- Job: close the clamp on four quadcopter arms from below.
- Positions are from the aircraft's centre, x across and y toward the tail.
- The arm roots, 7 mm thick, rest on it. Above them lies a deck plate, 3 mm thick.
- M3 cap screws enter from below at (±10, ±36.5) and (±20, ±34), with heads 5.5 across and 3 high, each pulling 1 kN.
- Screws at (±15.25, ±15.25) have their heads under the deck plate. A 2 mm key must reach them from below.
- Flat ground is 8 mm below the arms, and the screw heads must clear it.
- Worst bending: two motors at y = −134 pull 45 N each, against two at the tail. The deck plate shares this.
- Needed: 50,000 a year, as light as the load allows.

The two plates act as a pair, one pulled and one pushed. At 3 mm thick, this one's mid-plane lies 10 mm from the deck's. The weakest section runs through the key holes at y = 15, where 90 N × 119 mm / 10 mm gives 1.07 kN. The metal left there is 15 × 3 = 45 mm², so it sees 24 MPa. 6061-T6 yields at 240, which leaves room for the peaks at hole edges and for twist.

With that thickness the screw heads stay 2 mm off the ground.

It is stamped, 86 long and 52 over the four ears that support the arms. Between them the waist is 40 wide, with a window of 40 by 20 to save mass. Clamp holes are 3.2 and not countersunk, so each head keeps its full seat. The four key holes are 4.2 across.

The model, in CadQuery:

```python
"""Bottom plate."""

import cadquery as cq

PLATE_T = 3  # the same as the deck plate's
M3_CLEAR = 3.2
NUT_HOLE = 4.2
MID_POST = (10, 36.5)
CLAMP_SCREW = (20, 34)  # second screw through each arm root
EARS = [(20.2, 23, 10), (26.5, 32, 4), (22.5, 43, 4)]  # where the plates clamp an arm
BOTTOM_WINDOW = (40, 20)
ROTORS = {"front left": (1, -1, 89, 1),
          "front right": (-1, -1, 87, -1),  # clockwise like its diagonal partner, which flight needs
          "rear right": (-1, 1, 30, 1),
          "rear left": (1, 1, 30, -1)}
STACK = 30.5  # standard M3 pattern of the boards


def four(x, y):
    return [(sx * x, sy * y) for sx, sy, *_ in ROTORS.values()]


def flip_x(corners):
    return [(-x, y, r) for x, y, r in reversed(corners)]


def flip_y(corners):
    return [(x, -y, r) for x, y, r in reversed(corners)]


def rounded(corners, t):
    """A plate through (x, y, corner radius)."""
    body = cq.Workplane("XY").polyline([c[:2] for c in corners]).close().extrude(t)
    for x, y, r in corners:
        if r:
            body = body.edges(cq.selectors.NearestToPointSelector((x, y, t / 2))).fillet(r)
    return body


STACK_HOLES = four(STACK / 2, STACK / 2)


def drill(d, top, points):
    """Through holes with square edges: screw heads bear on the lower face, the arms on the upper."""
    return cq.Workplane("XY").pushPoints(points).circle(d / 2).extrude(top)


side = flip_y(EARS) + EARS
plate = (
    rounded(side + flip_x(side), PLATE_T)
    .cut(cq.Workplane("XY").slot2D(*BOTTOM_WINDOW, angle=90).extrude(PLATE_T))
    .cut(drill(M3_CLEAR, PLATE_T, four(*MID_POST) + four(*CLAMP_SCREW)))
    .cut(drill(NUT_HOLE, PLATE_T, STACK_HOLES))  # a key reaches the stack screws through these
)

result = plate
```
